At the bottom of a stack of solenoids, something must catch 48 falling plungers and carry the circuit board that drives them. 60 are needed a year.

The datum is the middle of the plunger field; y points to the rear.

- The plungers land on a rubber pad, 112 × 76 mm, centred on the datum.
- Four M3 screws with 5.7 mm heads come from below at (±67.5, ±48), tightened to 1 N m against flat-ended metal spacers above.
- Two 6 mm drain pipes pass through at (±60, 0).
- The board, 160 × 78 mm and about 100 g, lies behind the field from y = 59 to 137, its underside 18.5 mm over this piece. Its holes are at (-74, 64), (0, 64), (74, 64) and (±74, 132.5).
- Room: x within ±83, y from -63 to 140, and 2.5 mm in height below the spacers. The floor beneath has 8 mm holes for the heads of the four screws.
- Indoors, with some condensation.

Pad and board lie side by side with little height, so one flat plate can carry both. I laser-cut it from 1.5 mm aluminium 5052-H32, 160 × 192.5 mm, which leaves 1 mm free below.

The screws decide the holes at the four corners of the stack. At 1 N m an M3 screw pulls about 1 / (0.2 × 0.003) = 1,670 N. A 5.7 mm head over a 3.4 mm hole bears on 16.4 mm², so about 100 MPa, which this alloy takes with the spacer backing it.

The board's half overhangs the rear screws, with its weight 50 mm behind them. 1 N there bends a 160 × 1.5 mm section by less than 0.1 mm, so no folded edge is needed. Five 4.2 mm holes take pressed-in M3 standoffs for the board, and two of 7 mm pass the pipes with 0.5 mm all round.

The two rear standoffs decide where the plate ends. Such standoffs need about 6 mm from their middle to an edge, or the edge bulges and they hold less well; a plate that ended with the board, at y = 137, would give them only 4.5 mm. So it runs on 1.5 mm behind the board, to y = 138.5, still within the room.

CAD program (FreeCAD, mm):

```python
"""Lower rest plate."""

import FreeCAD as App
import Part
from FreeCAD import Vector

CLEAR = {3: 3.4}  # clearance holes
CLINCH = {3: 4.2}  # holes for clinch nuts and standoffs
RACK_Y = -59
SUMP_L = 120
DRAIN_PASS = 7
DRAIN_X = SUMP_L / 2
POST_X, POST_Y = 67.5, 48
PLATE_W = 108
PLATE_R = 5
REST_T = 1.5
REST_REAR = 1.5  # the plate runs on so far behind the board, which puts the rear standoffs 6 from its edge
DRIVER_W = 160
DRIVER_D = 78
DRIVER_Y = 0
DRIVER_HOLES = [(-74, 5), (0, 5), (74, 5), (-74, 73.5), (74, 73.5)]
POSTS = [(i * POST_X, j * POST_Y) for i in (-1, 1) for j in (-1, 1)]
DRAINS = [(-DRAIN_X, 0), (DRAIN_X, 0)]


def rest_plate():
    """Tier 1 is this plate, with 3.4 mm holes for the four screws. Tier 0, not built here, is a like plate higher in the stack, with wider holes there and 48 more for pins."""
    front = DRIVER_Y - RACK_Y
    plate = Part.makeBox(
        DRIVER_W,
        PLATE_W / 2 + front + DRIVER_D + REST_REAR,
        REST_T,
        Vector(-DRIVER_W / 2, -PLATE_W / 2, 0),
    )
    corners = [e for e in plate.Edges if e.BoundBox.ZLength > REST_T / 2]
    plate = plate.makeFillet(PLATE_R, corners)
    holes = []
    for d, spots in (
        (CLEAR[3], POSTS),
        (DRAIN_PASS, DRAINS),
        (CLINCH[3], [(x, front + y) for x, y in DRIVER_HOLES]),
    ):
        for x, y in spots:
            holes.append(Part.makeCylinder(d / 2, REST_T + 2, Vector(x, y, -1)))
    return plate.cut(holes)


result = rest_plate()
Part.show(result)
```
